Design the side wall of a small spectrophotometer cell; each cell has two, facing each other. Heights are from the underside, and distances across are from the cell's centre plane.

- Outer face: 6.25 mm out, flush with the cell's side. Rim: 45 mm up.
- Inner face: 2 mm out, against a black quartz glass floor block up to 2.5 mm, then beside the sample to at least 25 mm.
- Clear quartz glass windows meet both edges and must end up 10 mm apart, within 0.01 mm.
- A lid rests on the rim. Its plug reaches 4.9 mm out, upright to 1.13 mm below the rim, then narrows at 45° to 2.8 mm below. Leave 0.1 mm beside it at 1.13 mm.

The top must catch a 2 mm pipette tip that is 3.5 mm off centre and guide it inward. Light beside the sample must be stopped. Expect solvents, dilute acid, 121 °C and pinches of 70 N. We make 10,000 a year.

Black quartz glass absorbs the stray light through its whole thickness and can be fused to the quartz windows and floor without glue. The wall is a bar 4.25 mm thick, 10 mm wide and 45 mm high. Its two edges set the light path, so they are lapped and polished to 0.005 mm.

The top needs a ramp that passes 5.0 mm from the centre plane at 1.13 mm below the rim, to give the plug its 0.1 mm. At 45° through that point, only 0.12 mm of glass would remain at the rim. At 30° from upright the lip is 0.6 mm, and the ramp runs 6.3 mm down to the channel. The mouth edge is then 5.65 mm out, beyond the tip's 4.5 mm.

I cut the bar from plate and grind the ramp in straight passes. The outer edge gets a 0.3 mm bevel at the foot and 0.15 mm at the lip, which leaves a 0.45 mm land for the lid. The lip remains the weak spot under a 70 N pinch, and needs a test.

The part in OpenSCAD (millimetres):

```openscad
// Side wall. Black bar with a ramp at its top, lying on its outer face with its foot on y = 0.

$fn = 96;

SIDE = 12.5;
HEIGHT = 45;
PATH = 10;
CHANNEL = 4;
LIP = 0.6;
RAMP_ANGLE = 30;  // from upright
BEVEL = 0.3;
RIM_BEVEL = 0.15;  // takes the sharp edge off the lips
WALL = (SIDE - CHANNEL) / 2;
SLOPE = tan(RAMP_ANGLE);
FUNNEL = (WALL - LIP) / SLOPE;

module wall() {
    rotate([90, 0, 90])
        linear_extrude(height = PATH, center = true)
            polygon([
                [BEVEL, 0],
                [HEIGHT - RIM_BEVEL, 0],
                [HEIGHT, RIM_BEVEL],
                [HEIGHT, LIP],
                [HEIGHT - FUNNEL, WALL],
                [0, WALL],
                [0, BEVEL]
            ]);
}

wall();
```
